- Upper half of a length-adjustable lower leg, for either side. 120 a year.
- Datum: distances down from the knee's axis, and outward from the thigh housing's inner face.
- Knee output: a tongue 36 wide, 15 to 45 outward, ending 92 down. Four M5 screws enter from outside at 71 and 85 down, 11 either side. They pass through a lid that lies on the tongue, 46 wide and 11 thick, ending 95 down. Housing discs of 63 radius turn past it.
- Lower leg: a bar 29.9 wide and 14.3 thick. It slides on a line from 98 down, 33 outward, leaning 6 degrees inward; its outer face lies 1 outside that line. Along that line its top end moves between 2 and 172. A plate on the inner side clamps it with two M6 studs at 185 and 207.
- Calf bracket: 26 wide, 128 down, bearing 44 outward, held by an M8 stud with 8 kN. The stud reaches 12 past that face.
- Loads: 110 N m fore and aft, 60 N m sideways.

One milled piece joins the knee socket to the leaning channel, so there is no bolted joint between them. It is symmetrical fore and aft and serves both legs.

The head has a pocket for the tongue, with an 11 mm floor tapped for the four M5 screws. Its shoulder has a 64.5 mm radius and clears the turning discs by 1.5 mm.

Below it the bar is 44 x 26 mm, with a 30 mm channel open to the inner side. It ends 220 mm along the lean, so 48 mm of slider stays inside at full length. The walls are 7 mm and the floor 12 mm thick. 110 N m gives about 16 MPa and 60 N m sideways about 31 MPa, so 6061-T6 is enough.

The calf bracket sits in a 3 mm deep guide that keeps it level. Its M8 thread has about 13 mm of metal and opens into the channel; the stud stops 1 mm short of the slider.

The profile is milled from the side, the socket from outside and the channel on an angle plate.

The model, in CadQuery:

```python
"""Shank."""

import cadquery as cq

MODULE_T = 60
RING_Z = 15
RING_TOP = 45
TONGUE_W, TONGUE_END = 36, 92
TONGUE_SCREWS = tuple((x, y) for x in (71, 85) for y in (-11, 11))
HEAD_W, HEAD_R, HEAD_END, HEAD_Z, HEAD_TOP, LID_W = 52, 64.5, 98, 4, 56, 46
LEAN, SHANK_MID, SHANK_W, SHANK_T, SHANK_END = 6, 33, 44, 26, 220
FACET, FACET_START = 3, 82  # along the outer face's edges
SEAT_Z, SEAT_END = 47, 152
SLIDER_W = 30
SLIDER_FLOOR = 1
CHANNEL_START = 1.5
STUDS = (185, 207)
WINDOW = (112, 168)
CALF_BAR_Z = -128  # height from the knee's axis, so along -X here
CALF_BAR_W = 26
CALF_GROOVE = 3
CLEAR = {2.5: 2.9, 3: 3.4, 4: 4.5, 5: 5.5, 6: 6.4, 8: 8.4, 10: 10.2}
LEANING = cq.Location((HEAD_END, 0, SHANK_MID), (0, 1, 0), LEAN)


def tongue_socket(body):
    """Cuts the round shoulder, the pocket and the threads by which a link sits on an output ring's tongue."""
    body = body.cut(cq.Workplane("XY").circle(HEAD_R).extrude(MODULE_T))
    for width, end, z in ((TONGUE_W, TONGUE_END + 0.3, RING_Z), (LID_W + 0.2, TONGUE_END + 3.1, RING_TOP - 0.3)):
        pocket = (
            cq.Workplane("XY", origin=((40 + end) / 2, 0, z))
            .rect(end - 40, width)
            .extrude(MODULE_T)
            .edges("|Z")
            .fillet(6.5)
        )
        body = body.cut(pocket)
    return body.cut(cq.Workplane("XY").pushPoints(TONGUE_SCREWS).circle(5 / 2).extrude(RING_Z))


def make_shank():
    """The head on the knee's tongue and a channel that leans inward toward the ankle.
    X runs down from the knee's axis, Z outward from the thigh housing's inner face."""

    def side(s, w):
        x, _, z = (LEANING * cq.Location((s, 0, w))).toTuple()[0]
        return x, z

    half = SHANK_T / 2
    inner, outer, seat = side(6, -half), side(72, half), (HEAD_END + 9, SEAT_Z)
    shank = (
        cq.Workplane("XZ")
        .polyline([
            (55, HEAD_Z), (HEAD_END - 2, HEAD_Z), inner, side(SHANK_END, -half),
            side(SHANK_END, half - 3), side(SHANK_END - 3, half), outer,
            (SEAT_END, SEAT_Z), seat, (HEAD_END, HEAD_TOP), (55, HEAD_TOP),
        ])
        .close()
        .extrude(HEAD_W / 2, both=True)
    )
    for (x, z), r in ((inner, 6.5), (outer, 20), (seat, 6.5)):
        shank = shank.edges(cq.selectors.NearestToPointSelector((x, 0, z))).fillet(r)

    flanks = (
        cq.Workplane("XY")
        .pushPoints([((HEAD_END + 400) / 2, s * (SHANK_W / 2 + HEAD_W) / 2) for s in (1, -1)])
        .rect(400 - HEAD_END, HEAD_W - SHANK_W / 2)
        .extrude(MODULE_T, both=True)
    )
    shank = tongue_socket(shank.cut(flanks))

    for s in (1, -1):
        edge, tip = s * (SHANK_W / 2 + 0.3), half - FACET - 0.3
        facet = (
            cq.Workplane("YZ", origin=(FACET_START, 0, 0))
            .polyline([(edge, tip), (edge + 4, tip + 4), (edge - 4, tip + 4)])
            .close()
            .extrude(SHANK_END)
        )
        shank = shank.cut(facet.val().moved(LEANING))
        runout = cq.Solid.makeCone(0, 4, 4, cq.Vector(FACET_START, edge, tip))  # where the cutter runs out
        shank = shank.cut(runout.moved(LEANING))

    wall = [(CHANNEL_START, SLIDER_W / 2), (SHANK_END - 3, SLIDER_W / 2), (SHANK_END + 3, SLIDER_W / 2 + 2)]  # the mouth flares
    channel = (
        cq.Workplane("XY", origin=(0, 0, SLIDER_FLOOR))
        .polyline(wall + [(x, -y) for x, y in wall[::-1]])
        .close()
        .extrude(-SHANK_MID)
        .edges("|Z and <X")
        .fillet(5.5)
    )
    shank = shank.cut(channel.val().moved(LEANING))

    # the window and the holes of the studs
    window = (
        cq.Workplane("XY", origin=(sum(WINDOW) / 2, 0, 0))
        .slot2D(WINDOW[1] - WINDOW[0] + 7, 7)
        .extrude(SHANK_T)
    )
    studs = cq.Workplane("XY").pushPoints([(s, 0) for s in STUDS]).circle(CLEAR[6] / 2).extrude(SHANK_T)
    shank = shank.cut(window.val().moved(LEANING)).cut(studs.val().moved(LEANING))

    # guide of the calf bracket
    guide = cq.Workplane("XY", origin=(-CALF_BAR_Z, 0, SEAT_Z))
    shank = shank.cut(guide.rect(CALF_BAR_W + 0.3, 2 * HEAD_W).extrude(-CALF_GROOVE))
    return shank.cut(guide.circle(8 / 2).extrude(-22))


result = make_shank()
```
